Leads leave a 1U rack case at the rear, and this wall closes it there. The case has sides 437 apart and is 40.05 high. Its floor and lid stop 25 mm short of the rear face, and this part has to close that gap too.

Two groups of leads pass through at mid-height, 45 and 120 mm to the right of the centre as seen from the front. The first is two 7 mm mains cables; the second is six 3 mm leads and one of 4 mm. Each group runs in a rubber grommet with a 16 mm bore that snaps into a 20 mm hole. The case stands indoors in warm air. One is needed for each of 300 products a year.

Closing both the rear face and the last 25 mm of top and bottom calls for a shallow tray. I fold it from 1.5 mm steel, 437 x 40.05, with flanges 25 deep on all four sides. The upper and lower ones meet lid and floor; the short ones lie against the case's sides and are welded there. Small square reliefs at the corners keep the folds from tearing into each other.

Two 20 holes take the grommets, so that no lead touches a cut edge. The two 7 mm cables need 14 of the 16 mm bore. Above and below each hole 10 mm of the wall remains, enough to keep it clear of the bends.

Laser and brake need no tooling of their own at this number. The wall is powder coated after welding.

CAD program (FreeCAD, mm):

```python
"""Lamp back, drawn lying flat: z = 0 is its outer, rear face; in the case x points right as seen from the front, and y down."""

import FreeCAD as App
import Part
from FreeCAD import Vector

T = 2
SKIN = 1.5
U = 44.45
SHELF_Z = 2.2
LEAD_HOLE = 20
CASE_W = 440
END_D = 25
CASE_IN = CASE_W - 2 * SKIN
LAMPS = (1, 200)


def block(width, height, length, r):
    """A block along y, down from z = 0, with its two long top edges rounded."""
    box = Part.makeBox(width, length, height, Vector(-width / 2, -length / 2, -height))
    long_top = [
        e for e in box.Edges
        if abs(e.CenterOfMass.z) < 1e-6 and abs(e.CenterOfMass.y) < 1e-6
    ]
    return box.makeFillet(r, long_top)


def channel(width, height, length, t):
    """A channel along y whose flanges hang down from z = 0."""
    inside = block(width - 2 * t, height - t, length, t).translated(Vector(0, 0, -t))
    return block(width, height, length, 2 * t).cut(inside)


def pan(width, depth, height, t):
    """A pan with four flanges down from z = 0 and relieved corners."""
    relief = 2 * t + 1
    sides = channel(width, height, depth - 2 * relief, t)
    long_sides = channel(depth, height, width - 2 * relief, t).rotated(Vector(0, 0, 0), Vector(0, 0, 1), 90)
    return sides.fuse(long_sides).removeSplitter()


def body_h(case):
    return case[0] * U - 2 * SHELF_Z


def case_end(case, t=SKIN):
    return pan(CASE_IN, body_h(case), END_D, t)


LAMP_LEADS = (45, 120)

holes = [Part.makeCylinder(LEAD_HOLE / 2, 2 * T, Vector(x, 0, -2 * T)) for x in LAMP_LEADS]
back = case_end(LAMPS).cut(holes)

result = back
Part.show(result)
```
